Design the top surface of an unmanned aircraft's centre wing, 1232 mm wide with a constant 540 mm chord. It is bonded to ribs, a spar and stringers, which leave fields up to 95 mm wide in the airstream, and to a lower skin that it meets on the chord plane at the leading edge, over a 0.75 mm strip that is bonded inside both and reaches 14 mm aft. Coordinates are sideways from the centreline and aft from the leading edge. Those of bolts and cables are taken along the wing's flat underside, which lies 20.3 mm below the chord plane at the leading edge and 1.4 mm at the trailing edge; their axes stand square to it, and so pass this surface about 2 mm further forward. Wing bolts with 13 mm heads are fitted from above at ±70, 190 and ±116, 350. Cable bundles rise at ±55, 160 and ±19, 228. A boom socket, a pod 57 mm across with a tapered nose, stands out of the surface toward the trailing edge at ±576. Air load reaches 1.3 kPa, sun heats the skin to 55 °C, and the surface helps to resist twist from the booms. Twenty a year.

The surface is a large, shallow curve wanted 20 times a year, which suits vacuum forming. I use polycarbonate: it is tough, takes paint and keeps its shape far above 55 °C.

The wall is 1.3 mm thick, formed from 1.5 mm sheet, which thins as it is drawn. Stringers carry it between the ribs, so it needn't be stiff by itself. Over a 95 mm field, 1.3 kPa bends it with only 0.0013 × 95²/(2 × 1.3²) = 3.5 MPa.

The skin stops 0.09 mm above the chord plane, its half of the glue line with the lower skin. Everything lies above that plane, so the moulding lifts off its tool.

Four 15 mm holes let the 13 mm bolt heads through, and four 13 mm holes pass the cables. Two notches, open at the trailing edge, follow the pods with 0.4 mm of room. The skin can then be lowered last, over a finished frame.

The model, in CadQuery:

```python
"""Centre upper skin."""

import math
import cadquery as cq

BUTT = 0.09  # half the glue line between two mouldings
WING_NOSE = 1150
WING_HEIGHT = 600
INCIDENCE = 5
ROOT_CHORD = 540
CENTRE_HALF = 616
THICKNESS, CAMBER, BELLY_SLOPE, EDGE = 0.118, 0.032, 0.035, 1.4  # a flat-bottomed section
SKIN = 1.3
SPAR_Y = 190
BEAM_Y = 350
WING_BOLTS = [(70, SPAR_Y), (116, BEAM_Y)]
LEAD_HOLES = [(55, 160), (19, 228)]
LEAD_HOLE_D = 13
BOOM_X = 576
BOOM_FALL = 2.2
SOCKET_END = 1722
SOCKET_HEIGHT = 582
SOCKET_D = 57
POD = [(-290, 12), (-250, 20), (-210, 26), (-170, SOCKET_D / 2), (0, SOCKET_D / 2)]  # along the boom, radius
WING = cq.Location((0, WING_NOSE, WING_HEIGHT), (1, 0, 0), -INCIDENCE)  # the chord plane
FLAT = cq.Plane((0, 0, -EDGE - BELLY_SLOPE * ROOT_CHORD), (1, 0, 0), (0, -BELLY_SLOPE, 1))  # the flat underside, from the chord plane
BOOM = cq.Location((BOOM_X, SOCKET_END, SOCKET_HEIGHT), (1, 0, 0), -BOOM_FALL)


def between(rows, at):
    """The size at a place between two rows, on a curve that never overshoots them."""
    def slope(i):
        a, b = ((rows[j + 1][1] - rows[j][1]) / (rows[j + 1][0] - rows[j][0]) for j in (max(i - 1, 0), min(i, len(rows) - 2)))
        return 2 * a * b / (a + b) if a * b > 0 else 0
    k = min(max(sum(r[0] <= at for r in rows) - 1, 0), len(rows) - 2)
    h = rows[k + 1][0] - rows[k][0]
    t = (at - rows[k][0]) / h
    return ((1 + 2 * t) * (1 - t) ** 2 * rows[k][1] + t * (1 - t) ** 2 * h * slope(k)
            + t * t * (3 - 2 * t) * rows[k + 1][1] + t * t * (t - 1) * h * slope(k + 1))


def spread(a, b, steps):
    return [a + (b - a) * k / steps for k in range(steps + 1)]


def wing_top(y):
    """Height of the upper surface over the chord."""
    u = y / ROOT_CHORD
    half = 5 * THICKNESS * (0.2969 * u ** 0.5 - 0.126 * u - 0.3516 * u ** 2 + 0.2843 * u ** 3 - 0.1036 * u ** 4)
    return ROOT_CHORD * (half + CAMBER * 4.6 * u * (1 - u) * (1 - 0.3 * u)) + EDGE * u


def flank_points(end, depth, steps=28):
    """(y, z) along the upper flank from the nose to end, depth under the surface."""
    points = [(depth, 0)]
    for y in (end * t ** 2.4 for t in spread(0, 1, steps)[1:]):
        slope = (wing_top(y) - wing_top(y * 0.999)) / (y * 0.001)
        inward = depth / math.hypot(1, slope)
        points.append((y + inward * slope, wing_top(y) - inward))
    return points[:-1] + [(end, points[-1][1] + slope * (end - points[-1][0]))]


def centre_body(depth=0, past=0):
    """The upper half of the centre section, cut square at its end: arcs and lines."""
    end, half = ROOT_CHORD + bool(past), CENTRE_HALF + past
    points = flank_points(end, depth)
    last = points[-1]
    section = cq.Workplane("YZ", origin=(-half, 0, 0)).moveTo(*points[0])
    for a, b, c in zip(points[::2], points[1::2], points[2::2]):
        cross = (b[0] - a[0]) * (last[1] - a[1]) - (b[1] - a[1]) * (last[0] - a[0])
        if abs(cross) / math.dist(a, last) < 0.003:
            section = section.lineTo(*last)
            break
        section = section.threePointArc(b, c)
    return section.lineTo(end, -1).lineTo(depth, -1).close().extrude(2 * half)


def pod_notch():
    """Seen from above, where the left boom's socket stands out of the centre section's upper skin."""
    axis, flank = WING.inverse * BOOM, []
    for along in spread(POD[0][0], -20, 90):
        _, y, z = (axis * cq.Location((0, along, 0))).toTuple()[0]
        radius, rise = between(POD, along) + 0.4, max(wing_top(min(y, ROOT_CHORD)) - SKIN - 0.2 - z, 0)
        if radius > rise and (half := math.sqrt(radius ** 2 - rise ** 2)) > 7:
            flank.append((half, y))
    flank = [*flank[:30:4], (SOCKET_D / 2 + 0.4, flank[36][1]), (SOCKET_D / 2 + 0.4, ROOT_CHORD + 30)]
    nose = [(BOOM_X + a * flank[0][0], flank[0][1] - 6) for a in (-1, 1)]
    points = [*nose, *((BOOM_X + h, y) for h, y in flank[1:]), *((BOOM_X - h, y) for h, y in flank[:0:-1])]
    return cq.Sketch().polygon([*points, points[0]]).vertices("<Y").fillet(5)


def drill(d, depth, places):
    """Holes on both sides, square to the flat underside."""
    return (
        cq.Workplane(FLAT)
        .workplane(offset=70)
        .pushPoints([(side * x, y) for x, y in places for side in (1, -1)])
        .circle(d / 2)
        .extrude(-depth)
    )


notch = cq.Workplane("XY", origin=(0, 0, -100)).placeSketch(pod_notch()).extrude(200)
trim = cq.Workplane("XY", origin=(0, -10, BUTT)).box(
    2 * CENTRE_HALF + 20, ROOT_CHORD + 10, 100 - BUTT, centered=(True, False, False)
)

result = (
    centre_body()
    .cut(centre_body(SKIN, 2))
    .intersect(trim)
    .cut(notch)
    .cut(notch.mirror("YZ"))
    .cut(drill(15, 35, WING_BOLTS))
    .cut(drill(LEAD_HOLE_D, 20, LEAD_HOLES))
)
```
